Power for a roller brush travels sideways from a gearmotor to a belt pulley, and this part bridges the distance. At the motor end it enters a coupler with a 16.1 mm bore, 25 mm deep. At the pulley end it receives a stub 12.47 mm in diameter and 25 mm long. The floor of the coupler's bore and the stub's shoulder are 443 mm apart. Both neighbours are cross-drilled 4 mm, 12.5 mm from those faces. It turns at 300 rpm with 4 N m, 8 N m at peak, inside a guard tube of 27 mm bore. Bearings beyond both ends take the side loads. 300 a year are needed.

With only torque to carry, a tube is the obvious form. Drawn 6061 tube of 16 mm with a 2 mm wall fits the coupler as it comes, so the work is sawing, one reamed end and two drilled holes, done in a jig.

The length is 442 mm, which leaves 0.5 mm free at each end so that a sawn face never jams between the shoulders. The pulley end is reamed to 12.5 mm for 26 mm, as the tube's own 12 mm bore is not a fit for the stub.

A 4 mm spring pin through each end carries the torque, 12 mm in from the face. At 8 N m the reamed end sees about 16 MPa in torsion. The pin presses on each 1.75 mm wall with some 560 N, or 80 MPa, which 6061-T6 stands. The guard clears the tube by 5.5 mm all round.

CAD program (CadQuery, mm):

```python
"""Cross shaft."""

import cadquery as cq

END_PLAY = 0.5
B3002 = (15, 32, 13, 20.4)
HOOD_X = 595
CROSS_D = 16
CROSS_WALL = 2
COUPLER_L = 50
COUPLER_X = -100
SPIGOT_L = 25
COLLAR_L = 14
SPIGOT_D = 12.5  # the tube is reamed to this for the pulley stub
CROSS_L = HOOD_X - B3002[2] - COLLAR_L + COUPLER_X - COUPLER_L / 2 - 2 * END_PLAY
CROSS_PINS = (SPIGOT_L / 2 - END_PLAY, CROSS_L + END_PLAY - SPIGOT_L / 2)


shaft = (
    cq.Workplane("XY")
    .circle(CROSS_D / 2)
    .circle(CROSS_D / 2 - CROSS_WALL)
    .extrude(CROSS_L)
    .faces(">Z")
    .workplane(origin=(0, 0, CROSS_L))
    .circle(SPIGOT_D / 2)
    .cutBlind(-(SPIGOT_L + 1))
)
pin_holes = (
    cq.Workplane("XZ")
    .pushPoints([(0, z) for z in CROSS_PINS])
    .circle(4 / 2)
    .extrude(CROSS_D, both=True)
)

result = shaft.cut(pin_holes)
```
